- This is the outer shell of a pluggable transceiver. It screens the electronics and grounds them to the cage near its mouth.
- Datum: x rearward from the cage stop, z up from the shell's underside; mm.
- Cage: 14 × 8.95 inside. Shell: 13.55 × 8.55, rear at x 47.5, open below behind x 37.1.
- It goes on from the rear over a cast frame 13.15 wide, whose top stands at z 7.9 and carries a label that must stay readable. From x 15 to the rear, the top steps down to shoulders at z 7.55 beyond 5.15 from the centreline.
- Stop faces on both sides of the frame at x 19.7, around z 5.15, with 0.55 of free depth ahead of them.
- Latch post through the floor: x 2.55 to 5.15, 2.6 wide, narrowing rearward. It lifts clear at each release and must drop back.
- Circuit board: underside z 2.25, bare beyond 4.7 from the centreline at x 37.1.
- 0 to 70 °C, repeated insertion; 200,000 a year.

Half-hard stainless 304 strip, 0.2 thick, is springy enough to be shell and grounding contact in one piece. A progressive die suits the volume.

The cage leaves 0.225 beside the shell and 0.4 above it. Three fingers on each side stand out 0.3, and six on top stand up 0.45 to 0.55, so all of them touch. Their free ends point forward and trail during insertion. Two arches on top add contacts further back.

The top is open over the label. Its edges turn down as lips, and two flaps close the front.

The floor's notch is open in front, so the sleeve can slide past the post, and stands 0.35 off it so that the post drops back freely. At x 37.1 the floor ends in a 50° ramp, which guides a low module into the cage. Its two horns touch the board only on the bare shoulders.

A tab in each side is pressed 0.5 inward, just ahead of the frame's stop faces, and keeps the sleeve from sliding off.

CAD program (CadQuery, mm):

```python
"""Cover. A sleeve that slides on from the rear; its two side tabs are then pressed in ahead of the frame's stop faces."""

import cadquery as cq
from math import cos, radians, sqrt, tan

WIDTH, HEIGHT, LENGTH = 13.55, 8.55, 47.5
OPEN_X = LENGTH - 10.4
CARD_Z = 2.25
POST_X = 2.5
POST_L = 2.65
POST_W = 2.6
SHOULDER_Z = 7.55
SHEET = 0.2
BEND_R = 0.3
COVER_X = 0.1
SEAM, FLAP_X, FLAP_END = 0.5, 9.8, 14.3
LIP_X, LIP_Y, RELIEF, RELIEF_DEPTH = 16.2, 5.3, 0.5, 0.15
SKIRT_X, SKIRT_Z, STEP_X, STEP_Z, CORNER_R = 36.1, 0.8, 45.5, 3.5, 0.6
SHIELD_W, SHIELD_ANGLE, HORN_Y, HORN_L = 11.6, 50, 4.7, 0.7
NOTCH_GAP = 0.35  # round the latch post, which lifts clear of the floor and must drop back wherever the latch's play leaves it
SLIT, SLIT_X, FINGER_X, FINGER_R = 0.3, 2.3, 1.9, 1.0
SIDE_FINGER_Z, SIDE_FINGER_W, SIDE_RISE, TOP_FINGER_W = 1.4, 1.9, 0.3, 1.75
TOP_RISES = (0.55, 0.5, 0.45)  # from the seam, where the flap gives most, outward
ARCH_X, ARCH_ROOT, ARCH_Y, ARCH_W = 3.2, 8.6, 2.6, 1.5
ARCH_SLOT, ARCH_H, ARCH_R = 0.6, 0.6, 3.0
TAB_X, TAB_END, TAB_Z, TAB_W, TAB_IN = 17.4, 19.6, 5.15, 1.1, 0.5
SLOT_X, SLOT_L, SLOTS = 34.1, 1.7, ((0.75, 0.5), (2.3, 0.3))  # each slot's height and width
END_PLAY = 0.1
POST_FACE = POST_X + END_PLAY / 2
SIDES = (1, -1)
SIDE_FINGER_LINE, *TOP_FINGER_LINES = ([(SLIT_X, 0), (FINGER_X, 0), (FINGER_X - sqrt((FINGER_X - COVER_X) ** 2 - rise ** 2), rise)] for rise in (SIDE_RISE, *TOP_RISES))
ARCH_LINE = [(ARCH_ROOT, 0), (ARCH_ROOT - 0.7, 0), (ARCH_X + 2.7, ARCH_H), (ARCH_X + ARCH_SLOT, 0.05)]
TAB_LINE = [(TAB_X, 0), (TAB_X + 0.4, 0), (TAB_END, -TAB_IN)]
SHIELD_RISE = CARD_Z - SHEET / 2 * (1 + cos(radians(SHIELD_ANGLE)))
SHIELD_X = OPEN_X - SHIELD_RISE / tan(radians(SHIELD_ANGLE))
FLOOR_END = SHIELD_X - (BEND_R + SHEET) * tan(radians(SHIELD_ANGLE / 2))
SHIELD_LINE = [(FLOOR_END, 0), (SHIELD_X, 0), (OPEN_X, SHIELD_RISE)]
SIDE_FINGERS = [SIDE_FINGER_Z + k * (SIDE_FINGER_W + SLIT) for k in range(3)]
TOP_FINGERS = [SEAM / 2 + k * (TOP_FINGER_W + SLIT) for k in range(3)]


def side(y):
    """The x-z plane at y; it extrudes toward -y."""
    return cq.Workplane("XZ", origin=(0, y, 0))


def level(z):
    """The x-y plane at z."""
    return cq.Workplane("XY", origin=(0, 0, z))


def span(plane, u0, u1, v0, v1):
    """A rectangle by its limits."""
    return plane.moveTo((u0 + u1) / 2, (v0 + v1) / 2).rect(abs(u1 - u0), abs(v1 - v0))


def strip(plane, line, radius, at=0):
    """The section of a strip that is bent along a centre line."""
    points = [cq.Vector(u, at + v) for u, v in line]
    legs = [(b - a).normalized() for a, b in zip(points, points[1:])]
    normals = [cq.Vector(-leg.y, leg.x) for leg in legs]

    # Points on the centre line, each with its normal: the ends, and the start, middle and end of each bend
    stations = [(points[0], normals[0])]
    for p, d0, d1, n0, n1 in zip(points[1:], legs, legs[1:], normals, normals[1:]):
        half = d0.getAngle(d1) / 2
        reach = radius * tan(half)
        middle = p + (d1 - d0).normalized() * (radius / cos(half) - radius)
        stations += [(p - d0 * reach, n0), (middle, (n0 + n1).normalized()), (p + d1 * reach, n1)]
    stations.append((points[-1], normals[-1]))

    out = [(p + n * (SHEET / 2)).toTuple()[:2] for p, n in stations]
    back = [(p - n * (SHEET / 2)).toTuple()[:2] for p, n in reversed(stations)]
    outline = plane.moveTo(*back[-1])
    for edge in (out, back):
        outline = outline.lineTo(*edge[0])
        for start, middle, end in zip(edge[1::3], edge[2::3], edge[3::3]):
            outline = outline.lineTo(*start).threePointArc(middle, end)
        outline = outline.lineTo(*edge[-1])
    return outline.close()


def post_outline(gap=0.0):
    """The latch post from below: a blunt triangle that points to the rear."""
    x0, knee, x1, half = POST_FACE - gap, POST_X + 0.9, POST_X + POST_L + gap, POST_W / 2 + gap
    return [(x0, -half), (knee, -half), (x1, -0.3 - gap), (x1, 0.3 + gap), (knee, half), (x0, half)]


tabs_set = True

outer_r, wall, top = BEND_R + SHEET, (WIDTH - SHEET) / 2, HEIGHT - SHEET / 2

# One half of the sleeve
bore = (
    cq.Workplane("XY", origin=(COVER_X, 0, SHEET))
    .box(LENGTH - COVER_X, WIDTH / 2 - SHEET, HEIGHT - 2 * SHEET, centered=False)
    .edges("|X and >Y").fillet(BEND_R)
)
cover = (
    cq.Workplane("XY", origin=(COVER_X, 0, 0))
    .box(LENGTH - COVER_X, WIDTH / 2, HEIGHT, centered=False)
    .edges("|X and >Y").fillet(outer_r)
    .cut(bore)
)

# Top: seam, slanted flap, label window, and the slot round the arched finger
lip = LIP_Y + outer_r
window = (
    level(HEIGHT)
    .polyline([(0, 0), (LENGTH, 0), (LENGTH, lip), (LIP_X, lip), (LIP_X, lip + RELIEF_DEPTH), (LIP_X - RELIEF, lip + RELIEF_DEPTH), (LIP_X - RELIEF, LIP_Y),
               (FLAP_END, LIP_Y), (FLAP_X, SEAM / 2), (0, SEAM / 2)])
    .close()
    .extrude(-SHEET)
)
arch_slot = (
    level(HEIGHT)
    .moveTo((ARCH_X + ARCH_ROOT) / 2, ARCH_Y)
    .rect(ARCH_ROOT - ARCH_X, ARCH_W + 2 * ARCH_SLOT)
    .extrude(-SHEET)
    .edges("|Z").fillet(0.5)
)
arch_slot_ends = (
    level(HEIGHT)
    .pushPoints([(ARCH_ROOT - 0.5, ARCH_Y + s * (ARCH_W + ARCH_SLOT) / 2) for s in SIDES])
    .slot2D(1 + ARCH_SLOT, ARCH_SLOT)
    .extrude(-SHEET)
)
cover = cover.cut(window).cut(arch_slot).cut(arch_slot_ends)
lip_line = [(lip + 0.1, top), (LIP_Y + SHEET / 2, top), (LIP_Y + SHEET / 2, SHOULDER_Z)]
cover = cover.union(strip(cq.Workplane("YZ", origin=(LIP_X, 0, 0)), lip_line, BEND_R + SHEET / 2).extrude(LENGTH - LIP_X))

# Side: stepped tail, whose skirt runs out in a ramp, two slots, the tab's window, and room for the front fingers
tail = (
    side(0)
    .polyline([(FLOOR_END, -1), (LENGTH + 1, -1), (LENGTH + 1, STEP_Z + 1), (LENGTH, STEP_Z + 1), (LENGTH, STEP_Z), (STEP_X, STEP_Z),
               (STEP_X, SKIRT_Z), (SKIRT_X, SKIRT_Z), (FLOOR_END, SHEET)])
    .close()
    .extrude(-WIDTH)
    .edges(cq.selectors.BoxSelector((STEP_X - 0.1, 1, SKIRT_Z - 0.1), (LENGTH + 0.1, WIDTH - 1, STEP_Z + 0.1)))
    .fillet(CORNER_R)
)
cover = cover.cut(tail)
for z, width in SLOTS:
    cover = cover.cut(side(0).moveTo(SLOT_X, z).rect(SLOT_L, width).extrude(-WIDTH).edges("|Y").fillet(0.1))
cover = cover.cut(span(side(0), TAB_X, TAB_END + SLIT, TAB_Z - TAB_W / 2 - SLIT, TAB_Z + TAB_W / 2 + SLIT).extrude(-WIDTH))
cover = cover.cut(span(side(0), 0, SLIT_X, SIDE_FINGER_Z - SLIT, HEIGHT).extrude(-WIDTH))

# Fingers that ground the shell to the cage, and the locking tab
for z in SIDE_FINGERS:
    cover = cover.union(strip(level(z), SIDE_FINGER_LINE, FINGER_R, at=wall).extrude(SIDE_FINGER_W))
for y, line in zip(TOP_FINGERS, TOP_FINGER_LINES):
    cover = cover.union(strip(side(y + TOP_FINGER_W), line, FINGER_R, at=top).extrude(TOP_FINGER_W))
cover = cover.union(strip(side(ARCH_Y + ARCH_W / 2), ARCH_LINE, ARCH_R, at=top).extrude(ARCH_W))
tab_plane = level(TAB_Z - TAB_W / 2)
tab = strip(tab_plane, TAB_LINE, FINGER_R, at=wall) if tabs_set else span(tab_plane, TAB_X, TAB_END, wall - SHEET / 2, wall + SHEET / 2)
cover = cover.union(tab.extrude(TAB_W))
cover = cover.mirror("XZ", union=True)

# Floor: the shield, a ramp into the cage whose two horns carry the card's bare shoulders, and the latch post's notch
cover = cover.union(strip(side(0), SHIELD_LINE, BEND_R + SHEET / 2, at=SHEET / 2).extrude(SHIELD_W / 2, both=True))
horn_gap = (
    cq.Workplane("XY")
    .box(2 * HORN_L, 2 * HORN_Y, 2 * SHEET)
    .rotate((0, 0, 0), (0, 1, 0), -SHIELD_ANGLE)
    .translate((OPEN_X, 0, SHEET / 2 + SHIELD_RISE))
)
cover = cover.cut(horn_gap)
cover = cover.cut(level(0).polyline(post_outline(NOTCH_GAP)).close().extrude(SHEET))
cover = cover.cut(span(level(0), 0, POST_X, -POST_W / 2 - NOTCH_GAP, POST_W / 2 + NOTCH_GAP).extrude(SHEET))

result = cover
```
